- Job: moving plate of the series tuning capacitor in a 13.56 MHz matching unit.
- Datum: the shaft's axis.
- Shaft: 14 across, with grooves 1.1 wide down to a root of 10. It turns through half a turn, driven by a small motor.
- Fixed plates: 72 wide, from 2 to 46 on one side of the axis, with a cut-out of radius 11 round it. The space between neighbours is 3, and this plate runs in its middle with about 1 of air each side.
- Two live bars stand with their nearest sides 38.4 from the axis; keep 4 clear.
- Twelve of these must give at least 290 pF fully meshed, and little when turned away.
- Dry air. 12 per machine, 2,400 a year.

The capacitance should run from almost nothing to full in half a turn, so the plate is a half disc. A radius of 34 leaves 4.4 mm to the live bars. Between the fixed plates' cut-out and this radius the overlap is about 1,534 mm²; with 24 gaps of 1 mm that gives 325 pF.

Thickness follows from the space: 3 less two gaps of 1 leaves 1 mm. The plate is laser cut from brass sheet, which solders well.

A closed hole could not pass the 14 mm shaft and still sit in a 10 mm groove. The hub, of radius 8, is therefore a fork with a mouth 10.1 wide, pushed on from the side. Its arms reach 6 mm past the shaft's axis, so the groove centres the plate. It does not hold it square: 0.1 of play over some 12 mm of seat lets the rim lean by nearly 0.3 mm, out of an air gap of 1. A comb therefore holds the rims at their spacing while the stack is soldered.

The part in CadQuery (millimetres):

```python
"""Tune rotor vane."""

import cadquery as cq

TUNE_VANES = (1, 12)  # 20 to 330 pF
VANE_GROOVE, VANE_PLAY = 2, 0.1  # each vane is soldered into a turned groove of this depth, which places it
ROTOR_R, ROTOR_HUB, ROTOR_SEAT = 34, 8, 14

vanes = TUNE_VANES

fork = ROTOR_SEAT - 2 * VANE_GROOVE + VANE_PLAY
vane = (
    cq.Workplane("XY")
    .moveTo(0, -ROTOR_R)
    .threePointArc((ROTOR_R, 0), (0, ROTOR_R))
    .close()
    .extrude(vanes[0])
    .union(cq.Workplane("XY").circle(ROTOR_HUB).extrude(vanes[0]))
    .cut(
        cq.Workplane("XY")
        .center(-ROTOR_HUB, 0)
        .slot2D(2 * ROTOR_HUB + fork, fork)
        .extrude(vanes[0])
    )
)

result = vane
```
